A 9.95 mm chromed plunger passes from an air cylinder up into an oil tube. Your part guides it, backs its oil seal and clamps the cylinder to the tube. Measure from the underside of the cylinder's roof, upward positive.

The roof is 5 mm thick with a 20.5 mm reamed hole, and the underside has a 29 mm spot face. Above it the tube has an M20 × 1 thread from 5 to 13.5 mm, a 20.3 mm relief from there to 15 mm, then a 14.4 mm seal pocket. The seal's back-up ring must be supported at 17 mm. Below the roof your part may take up to 10 mm.

The plunger makes 80 mm strokes at most. The cylinder pulls down with 2.15 kN and the oil, at 27.4 MPa, pushes on the seal with 2.3 kN. If oil is lost, a rubber ring on the air piston strikes the underside. 6,000 a year.

A hard plunger sliding in a long bore wants a bearing metal, so the guide is phosphor bronze and needs no separate bush. It is turned from 24 mm hexagon bar. The hexagon is 6 mm high, serves as spanner grip and clamping flange, and gives the rubber ring a flat face to strike.

A 20.45 mm pilot, 4.5 mm long, fits the roof's reamed hole, so the plunger runs central to the cylinder. The M20 × 1 thread above carries 2.15 + 2.3 = 4.45 kN besides its tightening load.

The nose is 14.3 mm in diameter. It enters the seal pocket with 0.05 mm all round and ends at 17 mm, where it supports the back-up ring. The 10 mm bore is 23 mm long in all, with a small countersink at the bottom.

The part in OpenSCAD (millimetres):

```openscad
// Rod guide. z runs upward from the hexagon's underside, 6 mm below the underside of the cylinder's roof.

$fn = 96;

GUIDE_THREAD = [20, 1];
EDGE = 0.5;
RELIEF = 1.5;
FIT = 0.05;
SEAL_DEPTH = 2.2;
ROOF_HOLE = 20.5;
PLUNGER_D = 10;
GUIDE_AF = 24;
GUIDE_HEX = 6;
GUIDE_PILOT = 4.5;
GUIDE_THREAD_L = 14;
GUIDE_L = 23;
GLAND_D = PLUNGER_D + 2 * SEAL_DEPTH;
EPS = 0.01;

// A cylinder about z.
module boss(d, z0, z1) {
    translate([0, 0, z0])
        cylinder(d = d, h = z1 - z0);
}

// A male thread with a relief at its shoulder.
module stud(thread, shoulder, tip) {
    d = thread[0];
    pitch = thread[1];
    start = shoulder + RELIEF;
    chamfer = 0.75 * pitch;
    root = d / 2 - chamfer;
    rotate_extrude()
        polygon([
            [0, shoulder], [root, shoulder], [root, start],
            [d / 2, start + chamfer], [d / 2, tip - chamfer],
            [root, tip], [0, tip]
        ]);
}

// A hexagon with its corners turned off at 30 degrees; its flats face y.
module hexagon(af, z0, z1) {
    face = af - 0.1;
    wide = 1.2 * af;
    deep = (wide - face) / 2 * tan(30);
    intersection() {
        translate([0, 0, z0])
            cylinder(d = af / cos(30), h = z1 - z0, $fn = 6);
        rotate_extrude()
            polygon([
                [0, z0], [face / 2, z0], [wide / 2, z0 + deep],
                [wide / 2, z1 - deep], [face / 2, z1], [0, z1]
            ]);
    }
}

// centres the plunger on the air bore
module pilot() {
    r = (ROOF_HOLE - FIT) / 2;
    top = GUIDE_HEX + GUIDE_PILOT;
    chamfer = 0.3;
    rotate_extrude()
        polygon([
            [0, GUIDE_HEX], [r, GUIDE_HEX], [r, top - chamfer],
            [r - chamfer, top], [0, top]
        ]);
}

module guide() {
    difference() {
        union() {
            hexagon(GUIDE_AF, 0, GUIDE_HEX);
            pilot();
            stud(GUIDE_THREAD, GUIDE_HEX + GUIDE_PILOT, GUIDE_HEX + GUIDE_THREAD_L);
            boss(GLAND_D - 2 * FIT, GUIDE_HEX, GUIDE_L);  // backs the rod seal
        }
        boss(PLUNGER_D, -EPS, GUIDE_L + EPS);
        translate([0, 0, -EPS])
            cylinder(r1 = PLUNGER_D / 2 + EDGE + EPS, r2 = PLUNGER_D / 2, h = EDGE + EPS);
    }
}

guide();
```
